One fixed part has to enclose a roller clutch, tie it to the motor's top cap and close the end of the gearmotor's sound cover. Peak reaction torque is 1.6 N m. We need 50,000 a year.

Zero is the sound cover's end, up positive. The cover is 44.6 x 47.6 mm outside with a 1.8 mm wall, in two halves that meet at x = 0. Outward from this joint its side walls lean in by 0.6 degrees, and its end leans back by 3 degrees, up to 1.1 mm; its hooks have 2.3 mm slots reaching 27.8 mm either side of the axis. An 8 mm cam journal passes through on the axis, with a coupling hub from -3.2 mm down.

A wave washer, 20 x 26 mm, presses up on the roller cage, 27 mm across, whose underside is at 3.2 mm; the washer's working height is 1.2 mm. The drum, 31 mm across, turns from 5.8 to 18.8 mm, and an encoder wheel, 38 mm across, above it to 27.8 mm. The cap's underside is at 36.3 mm, with 6.2 mm sockets 1 mm deep at (±18.5, ±13) for ST2.9 screws from above.

The part is a floor, a cup and four posts in one moulding. Glass-filled nylon keeps the long posts stiff and can serve as the cam's plain bearing, with an 8.25 mm bore.

The 2 mm floor closes the cover, save for a slit of up to 1.1 mm where the cover's end leans back, and its two tabs fit the hooks. Four ribs below it, 4.5 mm deep, enter the cover's mouth with 0.05 mm of play. They centre the gearmotor on the cam and take the reaction torque.

The cup's 32.4 mm bore leaves 0.7 mm round the drum. A low ring on the floor centres the wave washer from inside.

The posts stand outside the encoder wheel, which they clear by 0.4 mm, and end 1 mm inside the cap's sockets. At 1.6 N m each takes 18 N sideways, about 16 MPa above the webs that tie it to the cup. They are cored from both ends, for even walls and for the screws' pilot holes.

CAD program (build123d, mm):

```python
"""Clutch housing."""

from math import radians, tan
from build123d import *

LENGTH = 316
TOP_CAP_H = 9.5
SEAM_Z = LENGTH - TOP_CAP_H
WALL, DRAFT = 2, 1  # mouldings
FINE_DRAFT = 0.6  # deep ribs and posts
LEAD_IN = 0.4  # chamfer of seats and bores
PILOT_D = 2.4
BOSS_D = 6
SHAFT_D = 8
COLLAR_H = 1.5
LOWER_BEARING_Z = SEAM_Z - 9
COLLAR_Z = LOWER_BEARING_Z - COLLAR_H
VANE_HUB_H = 7
VANE_Z = COLLAR_Z - VANE_HUB_H
CAM_H = 8.1
DRUM_FLOOR = 5
CAGE_T = 2
CAGE_THRUST = 0.2
RUN_GAP = 0.25
DRAG_BORE = 20
DRAG_T = 1.2
SHAFT_Z = VANE_Z - DRUM_FLOOR - 0.3
CAM_Z = SHAFT_Z - CAM_H
CAGE_Z = CAM_Z - CAGE_THRUST - CAGE_T
HOUSING_Z = CAGE_Z - DRAG_T - WALL
HOUSING_BORE, HOUSING_H, HOUSING_NECK = 32.4, 17, 2.6
POST_X, POST_Y, POST_SOCKET, POST_PILOT = 18.5, 13, 1, 12
POST_H = SEAM_Z + POST_SOCKET - HOUSING_Z
REGISTER_L, REGISTER_H, REGISTER_T, REGISTER_PLAY = 18, 4.5, 1.6, 0.05  # the pilot that the sound cover closes on
COVER_DEPTH, COVER_W, COVER_R, COVER_WALL = 44.6, 47.6, 11.8, 1.8
TAB_Y = 27.5
TAB_W = 10


def corners(x, y):
    return [(x, y), (-x, y), (-x, -y), (x, -y)]


def prism(sketch, start, end, taper=0):
    """A sketch extruded from one height to another; taper is the draft by which it narrows on the way."""
    way = Vector(0, 0, 1 if end > start else -1)
    solids = []
    for face in sketch.faces():
        with BuildPart() as feature:
            extrude(face.moved(Pos(Z=start)), abs(end - start), dir=way)
            if taper:
                draft(feature.faces().filter_by(Axis.Z, reverse=True), Plane((0, 0, start), z_dir=way), taper)
        solids.append(feature.solid())
    return Part(solids)


def rod(diameter, start, end, taper=0, at=(0, 0)):
    """A round boss or core."""
    with BuildSketch() as section:
        with Locations(at):
            Circle(diameter / 2)
    return prism(section.sketch, start, end, taper)


def block(length, width, start, end, taper=0, at=(0, 0)):
    """A square rib or core."""
    with BuildSketch() as section:
        with Locations(at):
            Rectangle(length, width)
    return prism(section.sketch, start, end, taper)


def rims(part, diameter):
    """The round edges of one diameter, from the lowest up."""
    return part.edges().filter_by(GeomType.CIRCLE).filter_by(lambda edge: abs(2 * edge.radius - diameter) < 1e-3).sort_by(Axis.Z)


def make_ring(outer, inner, height):
    with BuildPart() as ring:
        with BuildSketch():
            Circle(outer / 2)
            Circle(inner / 2, mode=Mode.SUBTRACT)
        extrude(amount=height)
    return ring.part


with BuildPart() as housing:
    # Floor: it closes the sound cover, whose hooks catch the two tabs
    with BuildSketch():
        RectangleRounded(COVER_DEPTH, COVER_W, COVER_R - 1)
        RectangleRounded(TAB_W, 2 * TAB_Y, 1)
    extrude(amount=WALL)
    # Register in the cover's mouth: it centres the gearmotor on the cam and takes the reaction torque
    reach_x = COVER_DEPTH / 2 - COVER_WALL - REGISTER_PLAY
    reach_y = COVER_W / 2 - COVER_WALL - REGISTER_PLAY - REGISTER_L / 2 * tan(radians(FINE_DRAFT))
    for side in (-1, 1):
        add(block(REGISTER_T, REGISTER_L, 0, -REGISTER_H, FINE_DRAFT, (side * (reach_x - REGISTER_T / 2), 0)))
        add(block(REGISTER_L, REGISTER_T, 0, -REGISTER_H, FINE_DRAFT, (0, side * (reach_y - REGISTER_T / 2))))
    chamfer(housing.edges().group_by(Axis.Z)[0], LEAD_IN)
    add(rod(HOUSING_BORE + 2 * COVER_WALL + 0.4, WALL, HOUSING_H, FINE_DRAFT))
    for x, y in corners(POST_X, POST_Y):
        add(rod(BOSS_D, POST_H, WALL, -FINE_DRAFT, (x, y)))
        with BuildSketch(mode=Mode.PRIVATE) as web:
            SlotCenterPoint((x / 2, y / 2), (x, y), 3)
        add(prism(web.sketch, WALL, HOUSING_H - 1, FINE_DRAFT))
        add(rod(PILOT_D, POST_H, POST_H - POST_PILOT, FINE_DRAFT, (x, y)), mode=Mode.SUBTRACT)
        add(rod(3.8, 0, POST_H - POST_PILOT, FINE_DRAFT, (x, y)), mode=Mode.SUBTRACT)
    add(rod(HOUSING_BORE, WALL, HOUSING_H, -FINE_DRAFT), mode=Mode.SUBTRACT)
    # Seat of the drag washer and journal of the cam
    add(make_ring(DRAG_BORE - 0.4, DRAG_BORE - 2.8, DRAG_T - 0.5).moved(Pos(Z=WALL)))
    add(rod(12, 0, -HOUSING_NECK, DRAFT))
    add(rod(SHAFT_D + RUN_GAP, -HOUSING_NECK, WALL), mode=Mode.SUBTRACT)
    chamfer(rims(housing, SHAFT_D + RUN_GAP)[-1], LEAD_IN)
    chamfer(housing.edges().group_by(Axis.Z)[-1].filter_by(lambda edge: edge.radius > PILOT_D), LEAD_IN)

result = housing.part
```
